Five bus bars in a wall-mounted box stand on ten insulators, and this panel carries them all. Dimensions are from the middle of its front face.

Insulators, 68 × 132 mm at the foot, stand in two columns at 262 mm left and right, at heights 0, ±175 and ±350. Each has two M6 screws, 50 mm above and below its centre. They pass through the panel into a channel behind each column, 68 mm wide and 21.5 mm deep.

The panel hangs on four M10 studs at 640 × 800 mm, against collars 25 mm across that hold it 23 mm off the body's back. It goes in from the front through an opening 844 mm high; sideways there is ample room. With insulators and channels it weighs about 24 kg and is lifted by hand, bars off.

In a short circuit one bar pushes up or down with 2,967 N, half on each insulator, 75 mm in front of the panel. Outdoor box, −30 to 60 °C. Yearly need: 800.

Each insulator tries to tilt the panel with 2,967 / 2 × 0.075 = 111 N m, which bends it from top to bottom. I therefore fold the two upright edges back 24 mm and in again 12 mm. That depth still clears the body's back by 1.5 mm. The sheet is 2.5 mm galvanised steel, laser-cut and folded.

With all the force on one bar, I estimate that the panel and its channels start to yield at about 2,500 N, so a short-circuit test has to decide.

At 832 mm high, the panel passes the opening with 6 mm to spare above and below. It is 700 mm wide, enough for the studs and the folds outside them. The stud holes are 12 mm, which gives the M10 studs 1 mm all round; the twenty screw holes are 7 mm.

Two slots of 110 × 32 mm, 300 mm apart, serve as handholds. They lie 205 mm above the middle, so the panel hangs upright from the hands.

The model, in build123d:

```python
"""Inner panel."""

from build123d import *

PANEL_W, PANEL_H, PANEL_T = 700, 832, 2.5
PANEL_EDGE, PANEL_RETURN = 24, 12  # the upright edges are folded back, and in again
PANEL_STUD_DX, PANEL_STUD_DY, PANEL_HOLE, PANEL_SCREW_HOLE = 640, 800, 12, 7
GRIP_L, GRIP_W, GRIP_SPAN, GRIP_Y = 110, 32, 300, 205  # two slots for hands or hooks, behind the second bar
BARS = 5
BAR_PITCH = 175
COLUMNS, SUPPORT_SPAN = 2, 524
INSULATOR_SCREWS = 100


def row(count, pitch):
    return [(i - (count - 1) / 2) * pitch for i in range(count)]


def corners(dx, dy):
    return [(x, y) for y in row(2, -dy) for x in row(2, dx)]


BAR_YS = row(BARS, -BAR_PITCH)
COLUMN_XS = row(COLUMNS, SUPPORT_SPAN)
SUPPORTS = [(x, y) for y in BAR_YS for x in COLUMN_XS]
SUPPORT_SCREWS = [(x, y + dy) for x, y in SUPPORTS for dy in row(2, INSULATOR_SCREWS)]
PANEL_STUDS = corners(PANEL_STUD_DX, PANEL_STUD_DY)
GRIPS = [(x, GRIP_Y) for x in row(2, GRIP_SPAN)]


def channel_blank(width, depth):
    """A lipped channel of panel sheet, with its face on z = 0."""
    with BuildPart() as blank:
        with BuildSketch(Plane.XZ):
            with Locations((0, -depth / 2)):
                RectangleRounded(width, depth, 2 * PANEL_T)
                RectangleRounded(width - 2 * PANEL_T, depth - 2 * PANEL_T, PANEL_T, mode=Mode.SUBTRACT)
                Rectangle(width - 2 * PANEL_RETURN, depth, align=(Align.CENTER, Align.MAX), mode=Mode.SUBTRACT)
        extrude(amount=PANEL_H / 2, both=True)
        fillet(blank.edges().filter_by(Axis.Z).group_by(Axis.Z)[0], PANEL_T)
    return blank.part


blank = channel_blank(PANEL_W, PANEL_EDGE)
with BuildPart() as panel:
    add(blank)
    with Locations(*PANEL_STUDS):
        Hole(PANEL_HOLE / 2)
    with Locations(*SUPPORT_SCREWS):
        Hole(PANEL_SCREW_HOLE / 2)
    with BuildSketch():
        with Locations(*GRIPS):
            SlotOverall(GRIP_L, GRIP_W)
    extrude(amount=-PANEL_T, mode=Mode.SUBTRACT)

result = panel.part
```
